The knee of a walking exoskeleton has two housings of rectangular tube, one above the other, whose ends roll on each other. At straight the ends butt and take the stopping load, up to 35 N·m. At the front, a gap closes there that could pinch cloth or a finger.

Needed: a guard on the upper housing that covers this gap and meets the lower housing's front face as the ends butt.
- The housings are 25 mm wide in front, with 4 mm corner radii.
- The upper one has two 4.9 mm holes, at (−2.5, 19) and (2.5, 8.5) mm: sideways from the middle, and up from the joint.
- The lower housing swings backward, away from the guard, by up to 110°. At 60°, as in a stride, its front edge lies 28 mm below the joint and 16 mm behind the upper housing's front face.
- Moving links begin 14.5 mm from the middle on each side.
- 20 a year.

Near straight, a flat plate can do both jobs, since both front faces come to lie in one plane. It is 20 mm wide, which covers most of the 25 mm housing and stays 4.5 mm clear of the links. It reaches 26 mm above the joint and 16 mm below, which covers the gap only over about the last 33° before straight.

So the plate leaves a pinch hazard. At 60° of bend, 20 mm stands open between its lower edge and the lower housing, and as the knee straightens that edge closes on whatever is in it. A longer plate would close in the same way. The laser therefore engraves a pinch warning below the rivets, 15 mm high and 0.2 mm deep: a triangle in which two jaws close on a finger. It warns of the hazard but doesn't remove it, so the wearer must also be told to keep fingers and loose cloth away from the knee.

It can't be the only stop. To hold 35 N·m at its lower edge it would need 2.2 kN, and 4 mm steel would bend at the lower hole. The butting ends carry that load, and the plate only comes to rest with them.

I cut it by laser from 4 mm S235, with 1 mm corners. Two 4.9 mm holes match the housing for 4.8 mm blind rivets, which need no access from inside the tube. Two rivets also keep the plate from turning.

The model, in build123d:

```python
"""Knee stop. It meets the lower housing as the ends butt, and covers the gap between them near straight."""

from build123d import *

FLAT = 4  # thickness of the plate
RIVET_HOLE = 4.9
STOP_RIVETS = ((-2.5, 19), (2.5, 8.5))  # x sideways from the middle, y up from the joint
STOP_W, STOP_TOP, STOP_FOOT = 20, 26, -16
SIGN = ((-8.66, -14), (8.66, -14), (0, 1))  # pinch warning: a triangle 15 high, clear of the lower rivet's head
SIGN_JAW, SIGN_PEAK = ((6.6, -12.8), (1.8, -9), (3.2, -7)), (0, -1.4)  # the inside of its rim, from which a jaw juts on each side
SIGN_FINGER, SIGN_FINGER_Y = (7, 2.4), -8.5  # length and width; its middle
SIGN_DEPTH = 0.2

with BuildPart() as stop:
    with BuildSketch():
        with Locations((0, (STOP_TOP + STOP_FOOT) / 2)):
            RectangleRounded(STOP_W, STOP_TOP - STOP_FOOT, 1)
        with Locations(*STOP_RIVETS):
            Circle(RIVET_HOLE / 2, mode=Mode.SUBTRACT)
    extrude(amount=FLAT)
    with BuildSketch(Plane.XY.offset(FLAT)):  # engraved on the outer face
        Polygon(*SIGN, align=None)
        Polygon(*SIGN_JAW, SIGN_PEAK, *[(-x, y) for x, y in reversed(SIGN_JAW)], align=None, mode=Mode.SUBTRACT)
        with Locations((0, SIGN_FINGER_Y)):
            SlotOverall(*SIGN_FINGER, rotation=90)
    extrude(amount=-SIGN_DEPTH, mode=Mode.SUBTRACT)

result = stop.part
```
